A sprung plunger clicks a folding toy chassis into place, and this part closes the tube that holds plunger and spring. There are two in each toy, or 200,000 a year.

Datum: the tube's axis and its open end face. The tube is 10.1 mm outside and about 7.6 mm inside at that face. Beside it, flush with the face, stands a 5.2 mm boss, 7 mm from the axis, with a pilot for a 2.6 mm tapping screw whose head is 4.9 mm wide. The spring is 6.5 mm outside with 0.7 mm wire, and 17.4 mm long at rest, where it presses with 7.8 N; this rises to 9.3 N each time the plunger is pushed in. The plunger's own stem comes within 11 mm of the end face. The spring must stay centred. Behind the face there are 8 mm to the toy's middle, where the opposite cap begins its room.

One screw beside the tube has to hold a spring that pushes at the centre. Measured from the edge of the screw's head, the lever is 7 − 2.45 = 4.55 mm. The arm is 5.4 mm wide, and at 2 mm thick it bends with 9.3 x 4.55 / (5.4 x 2²/6) = 12 MPa. ABS bears that, and the plate with the screw's head stays within 4.2 of the 8 mm behind it.

A round plate of 9.6 mm covers the tube. From it a spigot of 4.8 mm enters the spring, whose inside is 5.1 mm, and centres it with 0.15 mm of play. The spigot is 5 mm long and stays 6 mm short of the plunger's stem. Its tip is chamfered so that the spring slips on, and it is cored from behind so that it doesn't sink.

The cap is moulded, with its parting at the plate.

The model, in build123d:

```python
"""Detent cap. Shuts plunger and spring into their half of the body."""

import math
from build123d import *

RIB = 1.3
DRAFT = 1
RIB_DRAFT = 0.6
CLEAR = 2.8
BOSS = 5.2
PLATE = 2  # thickness of the round plate and its arm
PLUNGER_FLANGE = 7
SPRING_D = 6.5
SPRING_WIRE = 0.7
DETENT_CAP_L = 7


def rounds(points, d):
    with BuildSketch() as shape:
        with Locations(*points):
            Circle(d / 2)
    return shape.sketch


def stroke(points, width):
    """A line of that width through the points, with round ends."""
    with BuildSketch() as shape:
        for a, b in zip(points, points[1:]):
            SlotCenterPoint(((a[0] + b[0]) / 2, (a[1] + b[1]) / 2), b, width)
    return shape.sketch


def prism(sketch, z0, z1, angle=DRAFT, mode=Mode.ADD):
    """The sketch drawn from z0 to z1, narrowing by the draft angle on its way."""
    base = Plane(origin=(0, 0, z0), z_dir=(0, 0, z1 - z0))
    solids = []
    for face in sketch.faces():
        with BuildPart() as one:
            extrude(face.moved(Pos(0, 0, z0)), abs(z1 - z0), dir=base.z_dir)
            if angle:
                draft([f for f in one.faces() if f.bounding_box().size.Z > 0.01], base, angle)
        solids += one.solids()
    return add(solids, mode=mode)


def rib(sketch, tip, root, mode=Mode.ADD):
    """A rib or a pocket: the sketch is its size at the tip, and it widens toward the root."""
    return prism(sketch, tip, root, -RIB_DRAFT, mode)


def boss(points, d, tip, root, mode=Mode.ADD):
    return rib(rounds(points, d), tip, root, mode)


def bore(points, d, z0, z1, lead=0):
    """Straight holes from z0 to z1, with a lead-in at z0."""
    prism(rounds(points, d), z0, z1, 0, Mode.SUBTRACT)
    if lead:
        prism(rounds(points, d + 2 * lead), z0, z0 + math.copysign(lead, z1 - z0), 45, Mode.SUBTRACT)


stem = SPRING_D - 2 * SPRING_WIRE - 0.3
with BuildSketch() as plan:
    Circle(PLUNGER_FLANGE / 2 + RIB)
    add(stroke([(0, 0), (DETENT_CAP_L, 0)], BOSS + 0.2))
with BuildPart() as cap:
    prism(plan.sketch, 0, -PLATE)
    prism(rounds([(0, 0)], stem), 0, 5, 2)
    chamfer(cap.edges().group_by(Axis.Z)[-1], 0.5)
    boss([(0, 0)], 2, 3.5, -PLATE, Mode.SUBTRACT)
    bore([(DETENT_CAP_L, 0)], CLEAR, 0, -PLATE)

result = cap.part
```
